Two identical pieces close a magnetic circuit round a wound transformer bobbin, one entering from each end. Design that piece; 1,000,000 are needed a year.

Heights are from its flat back, diameters about its central axis.

- Meets its twin at 24.8 mm, on a centre leg and two outer legs. Total gap round the closed path: 0.038 mm at most.
- Bobbin: bore 17.0 mm, flanges 35.7 mm across, lower end at 7.3 mm when centred. Allow ±0.4 mm on the window height of each piece.
- Clips wrap the outside, 48.7 mm wide, and press the back with up to 50 N, possibly all at its middle.
- Depth available: 18 mm.
- Flux: 14 V per turn, sine, at 100 kHz and 200 mT peak.
- Closed pair: at least 3,000 nH per turn squared, and at most 15 W lost at that flux and 100 °C.
- Handled loose from trays, so edges must resist chipping.

High inductance with low loss at 100 kHz points to manganese-zinc power ferrite. I press it dry along the legs, fire it, and grind only the three leg ends, since fired faces would exceed the permitted gap.

A 16.3 mm centre leg clears the bore and gives 209 mm², or 18.5 V per turn. The other sections follow it. Outer legs hollowed to a 37.0 mm circle total 210 mm² and clear the flanges. An 18.2 mm window leaves the bobbin end play and a 6.6 mm yoke, which at 16.3 mm depth carries the flux in its two arms.

Because leg and depth are equal, the leg's bore would meet the die wall at a tangent. The yoke's sides therefore curve in by 0.5 mm toward the window floor, which avoids a knife edge in the tool.

Clip force bends the yoke and puts the leg roots in tension, so each root has a 0.3 mm blend. The long edges of the outer legs are rounded 0.5 mm and the back's rim is chamfered 0.3 mm against chipping.

The part in CadQuery (millimetres):

```python
"""Core half. One half with its back on z = 0 and its legs along +z, the axis of pressing."""

import cadquery as cq

WIDTH = 48.7  # A
HEIGHT = 24.8  # B, from the back to the ground leg ends; all three are level, with no air gap
DEPTH = 16.3  # C
WINDOW_HEIGHT = 18.2  # D, twice this takes the bobbin's length
WINDOW_D = 37.0  # E, the hollow of the outer legs clears the bobbin's flanges
CENTRE_LEG_D = 16.3  # F, enters the bobbin's 17.0 bore
YOKE = HEIGHT - WINDOW_HEIGHT
LEG_EDGE_R = 0.5  # long edges of the outer legs
RELIEF_START = 1.2  # from the back to where the yoke's sides begin to curve in
RELIEF_DEPTH = 0.5  # how far they have come in at the window floor
FLOOR_EDGE_R = 0.4  # between the relief and the window floor
ROOT_R = 0.3  # blend at the foot of all three legs, against cracks; leaves the window 36.4 across at its floor, over the bobbin's 35.7 flanges
BACK_CHAMFER = 0.3  # round the rim of the back, against chipping
height = HEIGHT

# Outer legs, hollowed to one circle round the coil
legs = (
    cq.Workplane("XY", origin=(-WIDTH / 2, -DEPTH / 2, 0))
    .box(WIDTH / 2, DEPTH / 2, height, centered=False)
    .cut(cq.Workplane("XY").circle(WINDOW_D / 2).extrude(height))
    .edges("|Z and <Y")
    .fillet(LEG_EDGE_R)
)

# Yoke, its sides relieved toward the window floor
yoke = (
    cq.Workplane("YZ")
    .lineTo(-DEPTH / 2, 0)
    .lineTo(-DEPTH / 2, RELIEF_START)
    .tangentArcPoint((-DEPTH / 2 + RELIEF_DEPTH, YOKE), relative=False)
    .lineTo(0, YOKE)
    .close()
    .extrude(-(WIDTH / 2 - LEG_EDGE_R))
    .faces(">Z")
    .edges("<Y")
    .fillet(FLOOR_EDGE_R)
)

# Roots of the outer legs, alike in all four quarters: the blend crosses the window floor and runs out down the relief
half = (
    legs.union(yoke)
    .faces("|Z")
    .faces(">Z[-2]")
    .edges("%CIRCLE")
    .fillet(ROOT_R)
    .mirror("XZ", union=True)
    .mirror("YZ", union=True)
)

# Centre leg, which runs out to a point in the relief on each side
centre_leg = (
    cq.Workplane("XY", origin=(0, 0, RELIEF_START))
    .circle(CENTRE_LEG_D / 2)
    .extrude(height - RELIEF_START)
)
half = half.union(centre_leg)
half = (
    half.faces("%CYLINDER")
    .sort(lambda face: face.Area())[-1]
    .edges()
    .filter(lambda edge: edge.Center().z < YOKE + ROOT_R)
    .fillet(ROOT_R)
)

# Rim of the back
half = half.faces("<Z").edges().chamfer(BACK_CHAMFER)

result = half
```
